A camera is screwed down on a metal plate and must neither twist nor be scratched. This part lies between them.
- The plate is 35 mm wide. Its flat runs from a rod's axis, the datum, to 128 mm.
- A pin hole, 2.5 mm across, goes through the flat on its middle line, 22.5 mm from the datum.
- The camera screw, 6.35 mm across, slides along the plate's middle between 36 and 93 mm from the datum.
- The screw stands 6 mm out of the plate, and 4.5 mm of it has to enter the camera.
- The camera weighs up to 6 kg and is tilted to any angle.
- The part stays on the plate when the camera is taken off.
- Yearly need: 800. Conditions are dry, 0 to 40 °C.

Rubber grips both the plate and the camera's base, and marks neither. The screw leaves 6 − 4.5 = 1.5 mm, so that is the sheet's thickness. The outline is flat, so it is die-cut, which needs only a cheap knife tool, and the pad is glued on.

It measures 31 x 83 mm, from 25 to 108 mm along the plate. That leaves 2 mm free at each side of the plate, so the edges are less easily caught and peeled. The corners are rounded to 2 mm for the same reason.

The plate's pin hole reaches to 22.5 + 1.25 = 23.75 mm. A pad that began at 20 mm would cover it, and no pin could reach the camera. So the near end is at 25 mm, which leaves the hole 1.25 mm clear.

The slot is 8 mm wide and follows the screw's whole path, with 0.8 mm clear on either side of the thread, so the screw slides without dragging the rubber.

The camera side has an embossed waffle, with grooves 0.8 mm wide and 0.15 mm deep every 3 mm.

The model, in CadQuery:

```python
"""Camera pad. The datum is y = 0, and the plate runs from it toward -y. The camera side is z = 0; the upper face is glued to the plate."""

import cadquery as cq

SLOT = (36, 93)
PAD, PAD_W, PAD_T, PAD_R, PAD_SLOT_W = (25, 108), 31, 1.5, 2, 8  # the near end clears the plate's pin hole
PAD_GRID = (3, 0.8, 0.15)  # the sheet's embossed waffle: pitch, width, depth


def slot(ends, width, height):
    """Along the plate's middle; ends are the distances of its end centres from the datum."""
    return (
        cq.Workplane("XY", origin=(0, -sum(ends) / 2, 0))
        .slot2D(ends[1] - ends[0] + width, width, 90)
        .extrude(height)
    )


length = PAD[1] - PAD[0]
middle = cq.Workplane("XY", origin=(0, -sum(PAD) / 2, 0))

part = (
    middle.rect(PAD_W, length)
    .extrude(PAD_T)
    .edges("|Z")
    .fillet(PAD_R)
    .cut(slot(SLOT, PAD_SLOT_W, PAD_T))
)

pitch, wide, deep = PAD_GRID
lengthwise = (
    cq.Workplane("XY", origin=(0, -sum(PAD) / 2, 0))
    .rarray(pitch, pitch, int(PAD_W / pitch) - 1, 1)
    .rect(wide, length)
    .extrude(deep)
)
crosswise = (
    cq.Workplane("XY", origin=(0, -sum(PAD) / 2, 0))
    .rarray(pitch, pitch, 1, int(length / pitch) - 1)
    .rect(PAD_W, wide)
    .extrude(deep)
)

result = part.cut(lengthwise.union(crosswise))
```
